- The nose of a truck's hood is cut off at an angle on the right. This part closes that corner and lets cooling air in.
- Datum: the hood flank's front edge, measured along the corner, and the floor.
- The nose's edge is 1,055 along. The roof meets the corner at 2,274 high at the flank and 2,080 at the nose.
- The sill behind its lower edge ends 1,250 high; overlap it by about 60.
- Inside, a wall meets the corner 537 along. Ahead of it lies the fans' cold-air duct, behind it the hot engine bay.
- Air opening needed: 0.2 m², into the duct only.
- Stones, hose-down cleaning and fan suction.
- 60 a year.

All edges lie in one plane, so a flat sheet closes the corner without a bend. I take 6 mm S235, laser cut: stiff enough for knocks and easy to weld to hood and nose. The outline runs from 1,190 up to the sloping roof line, which gives the 60 of overlap on the sill.

The grille must feed only the duct. Its slots therefore begin 575 along, 38 ahead of the inner wall, and end 60 short of the nose's edge. That makes them 420 long.

Sixteen slots 34 wide open 16 x 0.0140 = 0.22 m². At a pitch of 46 they leave bars of 12, and the field runs from 1,298 to 2,022 high, below the roof at its lowest. Slots with round ends are cut in the same pass as the outline, so the grille needs no separate mesh or frame.

CAD program (FreeCAD, mm):

```python
"""Right corner panel, in its place on the truck.

x runs to the right from the truck's middle, y forward from the rear axle, z up from the floor.
The sketches are measured along the corner from the flank's front edge, and up from the floor.
"""

import FreeCAD as App
import Part
from FreeCAD import Vector

BODY_HALF = 1700
DECK_Z = 2280
CHAMFER_Y = 8700
FACE_Y = 9600
FACE_HALF = 1150
HOOD_T = 6
HOOD_SKIRT = 1190
HOOD_FRONT_Z = 2080
Z = Vector(0, 0, 1)


def outline(*corners):
    """A closed sketch through corners (u, v)."""
    points = [Vector(u, v, 0) for u, v in corners]
    return Part.Face(Part.makePolygon(points + points[:1]))


def slots(centre, length, width, pitch, rows):
    """A field of level slots."""
    u, r = centre[0], width / 2
    half = length / 2 - r
    faces = []
    for row in range(rows):
        v = centre[1] + (row - (rows - 1) / 2) * pitch
        a, b = Vector(u - half, v - r, 0), Vector(u + half, v - r, 0)
        c, d = Vector(u + half, v + r, 0), Vector(u - half, v + r, 0)
        edges = [
            Part.LineSegment(a, b).toShape(),
            Part.Arc(b, Vector(u + half + r, v, 0), c).toShape(),
            Part.LineSegment(c, d).toShape(),
            Part.Arc(d, Vector(u - half - r, v, 0), a).toShape(),
        ]
        faces.append(Part.Face(Part.Wire(edges)))
    return Part.makeCompound(faces)


HOOD_ROOF = DECK_Z - HOOD_T


def corner_plane(s):
    way = Vector(s * (FACE_HALF - BODY_HALF), FACE_Y - CHAMFER_Y, 0)
    length = way.Length
    along = way.normalize() * s
    turn = App.Rotation(along, Z, along.cross(Z), "XYZ")
    return App.Placement(Vector(s * BODY_HALF, CHAMFER_Y, 0), turn), length


plane, length = corner_plane(1)
thickness = Vector(0, 0, HOOD_T)
panel = outline((0, HOOD_SKIRT), (length, HOOD_SKIRT), (length, HOOD_FRONT_Z), (0, HOOD_ROOF)).extrude(thickness)
panel = panel.cut(slots((length - 270, 1660), 420, 34, 46, 16).extrude(thickness))

result = panel.transformed(plane.toMatrix())
Part.show(result)
```
